Two forward cameras share a watertight pod; you design its rear half. Datum: centre of the joint with the face plate, z forward, mm.

The face plate is 129 × 57, with ends of radius 33 about (±31.5, 0), and has M3 threads at (±52, ±20) that are screwed from behind. Behind it, at x ±31.5, sit cameras 32 across that reach to z −10. They need their leads and one cable outlet at the centre of the back: an M10 fitting with a 12 mm thread, an O-ring outside and a nut inside, 16 across flats.

A cover wraps the pod with an opening of 129.6 × 57.6 and is held by M4 screws at (±57.5, 0) in the back, z −24. We also want an M3 port in the back for a vacuum test.

The sea presses with 4.5 bar. Build rate: 60 a year.

The part is a shallow tray with a seal on its rim. I mill it from a block of aluminium 6061-T6 in two set-ups, one for each side, and hard anodise it. Its outline follows the face plate, so the cover slides over both.

The room is one slot, 100 × 37 mm and 20 mm deep. That clears both 32 mm cameras and leaves 10 mm behind them for leads and nut. The 4 mm back spans 37 mm and sees 0.5 × 0.45 × 37² / 16 = 19 MPa.

The O-ring's groove follows the slot at an even distance, so the cord has no sharp corner. It is 1.15 mm deep and squeezes 1.5 mm cord by 23 %. The four M3 holes pass outside it with more than 4 mm of metal between, so they need no seals; their heads sink 3 mm into the back. The M4 threads are blind, in the solid ends. The test port sits at (16, −10), clear of the cable fitting.

The model, in build123d:

```python
"""Camera housing.

The origin is the centre of the face plate's front, 8 mm ahead of the joint: the joint lies at z = -8, the back at z = -32.
"""

import math
from build123d import *

SIDES = (-1, 1)
CORNERS = [(-1, -1), (1, -1), (-1, 1), (1, 1)]  # signs of x and y at the four corners
PITCH = {2: 0.4, 3: 0.5, 4: 0.7, 5: 0.8, 6: 1.0, 10: 1.5}  # metric coarse
CLEAR = {2: 2.4, 3: 3.4, 4: 4.5, 5: 5.5, 6: 6.6, 10: 10.2}  # clearance holes
M4_DEEP = 9.5
FINE_GROOVE = (2.2, 1.15)  # width and depth for a 1.5 mm O-ring
HOUSING_WALL = 4
STEREO_BASE = 63
CAMERA_R, CAMERA_H, CAMERA_FACE_T, CAMERA_DEPTH, CAMERA_ROOM = 33, 57, 8, 32, 18.5
CAMERA_SCREWS = [(sx * 52, sy * 20) for sx, sy in CORNERS]
CAMERA_MOUNTS, FACE_SCREW_SEAT, POD_TEST_PORT = [(-57.5, 0), (57.5, 0)], 3, (16, -10)


def turned(*profile):
    """A body of revolution about z, from (radius, z) corners."""
    with BuildPart(mode=Mode.PRIVATE) as body:
        with BuildSketch(Plane.XZ):
            Polygon(*profile, align=None)
        revolve(axis=Axis.Z)
    return body.part


def facing(at, way):
    return Plane(at, z_dir=way).location


def tap_drill(d):
    return round(d - PITCH[d], 1)


def tapped(d, depth):
    """A blind tapped hole below z = 0, with its deeper core hole."""
    core, deep = tap_drill(d) / 2, depth + 2 * PITCH[d]
    return turned((0, 0), (d / 2, 0), (d / 2, -depth), (core, -depth), (core, -deep), (0, -deep))


def bored(d, depth, head=0, above=0):
    """A plain hole below z = 0, with room for a screw's head above."""
    return turned((0, -depth), (d / 2, -depth), (d / 2, 0), *([(head / 2, 0), (head / 2, above), (0, above)] if head else [(0, 0)]))


def cut(tool, places):
    with Locations(*places):
        add(tool, mode=Mode.SUBTRACT)


def camera_outline(grow=0.0, up=0.0, down=0.0):
    """Flat above and below; the ends are arcs round the lenses."""
    r, half = CAMERA_R + grow, CAMERA_H / 2 + grow
    corner = STEREO_BASE / 2 + math.sqrt(r * r - half * half)
    with BuildSketch(mode=Mode.PRIVATE) as outline:
        with BuildLine():
            for s in SIDES:
                ThreePointArc((s * (corner + 2 * down), -half - down), (s * (STEREO_BASE / 2 + r), 0), (s * corner, half + up))
            Line((-corner, half + up), (corner, half + up))
            Line((-corner - 2 * down, -half - down), (corner + 2 * down, -half - down))
        make_face()
        fillet(outline.vertices(), 8 + grow)
    return outline.sketch


def camera_seal_line(offset):
    with BuildSketch(mode=Mode.PRIVATE) as line:
        SlotCenterToCenter(STEREO_BASE, 2 * (CAMERA_ROOM + 2.6 + offset))
    return line.sketch


rim = Plane.XY.offset(-CAMERA_FACE_T)
with BuildPart() as housing:
    extrude(rim * camera_outline(), amount=CAMERA_DEPTH - CAMERA_FACE_T, dir=(0, 0, -1))
    with BuildSketch(rim):
        SlotCenterToCenter(STEREO_BASE, 2 * CAMERA_ROOM)
    extrude(amount=CAMERA_FACE_T - CAMERA_DEPTH + HOUSING_WALL, mode=Mode.SUBTRACT)
    with BuildSketch(rim):  # groove for a 1.5 mm O-ring
        add(camera_seal_line(FINE_GROOVE[0] / 2))
        add(camera_seal_line(-FINE_GROOVE[0] / 2), mode=Mode.SUBTRACT)
    extrude(amount=-FINE_GROOVE[1], mode=Mode.SUBTRACT)
    cut(bored(CLEAR[3], 30, 6, 5), [facing((x, y, FACE_SCREW_SEAT - CAMERA_DEPTH), (0, 0, -1)) for x, y in CAMERA_SCREWS])
    cut(tapped(4, M4_DEEP + 1), [facing((x, y, -CAMERA_DEPTH), (0, 0, -1)) for x, y in CAMERA_MOUNTS])
    cut(bored(CLEAR[10], 6), [facing((0, 0, -CAMERA_DEPTH), (0, 0, -1))])
    cut(bored(3, 6), [facing((*POD_TEST_PORT, -CAMERA_DEPTH), (0, 0, -1))])

result = housing.part
```
